In a curtain robot's greased gear case this gear carries the drive from a pinion up to the small gear on the wheel's axle. Heights count from the case's thrust face; distances from this gear's own pin.

- Pin: hardened steel, 3 mm, fixed.
- Cover's thrust face at 6.65 mm.
- Axle gear: 21 teeth, 21.05 mm away, height 3.15 to 6.5.
- Pinion: 12 teeth, 18.35 mm away, height 2.35 to 6.5. Below it, on the same shaft, turns a wheel of 14.58 mm tip radius, height 0.15 to 2.35.
- Both mates: module 0.6, 20 degrees, profile shift +0.35. Centres include 0.05 mm of play; thin the teeth by 0.05 mm.
- Tooth load 79 N at peak, in both directions.
- Keep it light.
- 100,000 a year.

The centre distances suit 49 teeth of module 0.6, with a shift of -0.35. The shift and the thinning leave the teeth 1.1 mm thick at the root, a form factor of about 0.27. With a face of 3.35 mm, 79 N gives about 79 / (3.35 x 0.6 x 0.27) = 146 MPa there, reversing. That is too much for acetal, so the gear is sintered steel. Pressing forms teeth, bore and hub in one stroke. In sharp corners at the tooth roots a reversing load would start cracks, so the roots have a radius of 0.2 mm. It ends 0.17 mm above the root, and the mates' tips come no nearer than 0.2 mm.

The pinion's wheel passes only 3.77 mm from the pin's axis. The toothed disc therefore sits above it, with 0.8 mm between them, and a slim hub of 6.1 mm runs down past its rim to the thrust face. This guides the gear over 6.35 mm of pin instead of 3.35. The hub has a 0.3 mm radius at its root.

The bore is 3.1 mm, used as pressed. Six 5 mm windows take out weight between hub and teeth.

The model, in FreeCAD:

```python
"""Idler gear. z = 0 is the toothed face toward the cover; z runs toward the case's thrust face, against the brief's heights."""

import math
import FreeCAD as App
import Part
from FreeCAD import Vector

PRESSURE_ANGLE, SHIFT = 20, 0.35
BACKLASH = 0.05
IDLER = (0.6, 49, -SHIFT)
ROOT_R = 0.2  # at the tooth roots; it ends below the mates' tips
SLOW_Y = 11.7
GEAR_TOP = 18.05
OUTPUT_FACE = 3.35
IDLER_PIN = (3, 16)
STEEL_PLAY = 0.1
IDLER_HUB_D = 6.1
IDLER_HUB_R = 0.3
WINDOWS, WINDOW_D, WINDOW_CIRCLE = 6, 5, 17.2  # they lighten the gear


def polar(distance, degrees):
    return Vector(distance * math.cos(math.radians(degrees)), distance * math.sin(math.radians(degrees)), 0)


def tip_radius(gear):
    module, teeth, shift = gear
    return module * (teeth / 2 + 1 + shift)


def gear_outline(gear):
    """Involute teeth, the first one on +x."""
    module, teeth, shift = gear
    pressure = math.radians(PRESSURE_ANGLE)
    pitch, tip = module * teeth / 2, tip_radius(gear)
    base, root = pitch * math.cos(pressure), tip - 2.25 * module
    involute = lambda angle: math.tan(angle) - angle
    thickness = module * (math.pi / 2 + 2 * shift * math.tan(pressure)) - BACKLASH
    half = lambda r: math.degrees(thickness / (2 * pitch) + involute(pressure) - involute(math.acos(min(base / r, 1))))
    on_flank = lambda r, side, turn: polar(r, turn + side * half(r))
    middle = (root + tip) / 2
    edges = []
    for k in range(teeth):
        turn, following = 360 * k / teeth, 360 * (k + 1) / teeth
        edges += [
            Part.Arc(on_flank(root, -1, turn), on_flank(middle, -1, turn), on_flank(tip, -1, turn)).toShape(),
            Part.LineSegment(on_flank(tip, -1, turn), on_flank(tip, 1, turn)).toShape(),
            Part.Arc(on_flank(tip, 1, turn), on_flank(middle, 1, turn), on_flank(root, 1, turn)).toShape(),
            Part.LineSegment(on_flank(root, 1, turn), on_flank(root, -1, following)).toShape(),
        ]
    return Part.Face(Part.Wire(edges))


def gear_holes(pin, play, height):
    """The bore for a pin, and the windows of a large steel wheel."""
    holes = [Part.makeCylinder((pin[0] + play) / 2, height)]
    for k in range(WINDOWS):
        holes.append(Part.makeCylinder(WINDOW_D / 2, height, polar(WINDOW_CIRCLE / 2, 360 * k / WINDOWS)))
    return holes


SLOW_L = GEAR_TOP - SLOW_Y


def idler_hub():
    """It reaches past the pinion's wheel to the case's thrust face."""
    hub = Part.makeCylinder(IDLER_HUB_D / 2 + 2 * IDLER_HUB_R, OUTPUT_FACE)
    hub = hub.fuse(Part.makeCylinder(IDLER_HUB_D / 2, SLOW_L)).removeSplitter()
    corner = [
        e for e in hub.Edges
        if isinstance(e.Curve, Part.Circle)
        and abs(e.CenterOfMass.z - OUTPUT_FACE) < 1e-3
        and abs(e.Curve.Radius - IDLER_HUB_D / 2) < 1e-3
    ]
    return hub.makeFillet(IDLER_HUB_R, corner)


gear = gear_outline(IDLER).extrude(Vector(0, 0, OUTPUT_FACE))
roots = [
    e for e in gear.Edges
    if e.BoundBox.ZLength > OUTPUT_FACE / 2
    and math.hypot(e.CenterOfMass.x, e.CenterOfMass.y) < tip_radius(IDLER) - IDLER[0]
]
gear = gear.makeFillet(ROOT_R, roots)  # tooth roots
gear = gear.fuse(idler_hub()).removeSplitter()
gear = gear.cut(gear_holes(IDLER_PIN, STEEL_PLAY, SLOW_L))

result = gear
Part.show(result)
```
